A subsea saw's body hangs sideways from a slewing bearing. This piece ends the beam that carries the body, and takes the bearing's screws. Two are needed a year.

Datum: the bearing's axis, x fore and aft, z up.
- Beam: 200 x 200 x 10 mm box section, welded to the back, centred 100 mm below the axis. Two upright 10 mm gussets stand on it, 140 mm apart and 200 mm high, and are welded to the back too.
- Front: a milled steel seat plate, 30 mm thick, with M16 threads at x ±150, z ±150, to be held while its epoxy bed sets.
- Bearing: 24 M16 screws on a 320 mm circle, the first at 7.5°. They come through the seat plate and reach 23 mm past it.
- Five 20 mm hoses pass side by side, 120 mm across, centred 18 mm above the axis.
- A gearbox flange, 325 mm in diameter, stands in the same plane, centred at x -363.
- Worst lift: 57 kN down, 60 kNm of bending and 46 kNm of twist about the axis.

The beam's end covers the lower screws from behind, so nuts can't be reached there. The plate itself must hold the threads. I take 25 mm of S355, which gives the M16 screws their 23 mm of engagement without letting them through. The worst screw sees about 4 x 60 / (24 x 0.32) = 31 kN. The twist shears the epoxy bed with about 46 kNm / (0.12 m² x 0.16 m) = 2.4 MPa.

The outline is laser-cut, 370 mm wide and 430 mm high, with its corners cut off. Its edge at x -185 clears the gearbox flange by 15 mm. The 24 threads are drilled and tapped in a jig, to match the bearing. Four 17.5 mm holes at the corners let M16 screws pull the seat plate on from behind.

A 170 mm hole in the middle passes the hoses. It is still 160 mm wide at their upper edge, and leaves 67 mm of steel inside the thread circle.

The part in OpenSCAD (millimetres):

```openscad
/*
Outrigger flange. The slewing bearing's screws pass the seat plate and end in this flange.

Y is up; Z runs along the bearing's axis, from the beam's end to the seat plate.
*/

$fn = 96;
eps = 0.1;

THICK = 25;
CLEAR = 17.5; // M16
SLEW_CIRCLE = 320;
SLEW_BOLTS = 24;
PIVOT_FLANGE = [[110, 215, 15], [185, 150, 30]]; // x, y, corner radius
PIVOT_SCREWS = [300, 300];
HOSE_BORE = 170;

function xy(p) = [p[0], p[1]];
function unit(v) = v / norm(v);

// The whole of an outline from its half; axis is the coordinate that changes sign.
function both(half, axis = 1) = concat(half, [
    for (i = [len(half) - 1 : -1 : 0])
        if (half[i][axis] != 0)
            [for (k = [0 : len(half[i]) - 1]) k == axis ? -half[i][k] : half[i][k]]
]);

// A convex face through the points, with its corners rounded.
module outline(points) {
    n = len(points);
    hull()
        for (i = [0 : n - 1]) {
            p = xy(points[i]);
            r = points[i][2];
            u = unit(xy(points[(i + n - 1) % n]) - p);
            v = unit(xy(points[(i + 1) % n]) - p);
            translate(p + r * (u + v) / abs(u[0] * v[1] - u[1] * v[0]))
                circle(r);
        }
}

// A hole along Z through all.
module hole(d) {
    translate([0, 0, -eps])
        cylinder(d = d, h = THICK + 2 * eps);
}

difference() {
    linear_extrude(THICK)
        outline(both(both(PIVOT_FLANGE), 0));

    hole(HOSE_BORE, $fn = 192);

    for (k = [0 : SLEW_BOLTS - 1])
        rotate([0, 0, (k + 0.5) * 360 / SLEW_BOLTS])
            translate([SLEW_CIRCLE / 2, 0, 0])
                hole(16);

    for (x = [-1, 1], y = [-1, 1])
        translate([x * PIVOT_SCREWS[0] / 2, y * PIVOT_SCREWS[1] / 2, 0])
            hole(CLEAR);
}
```
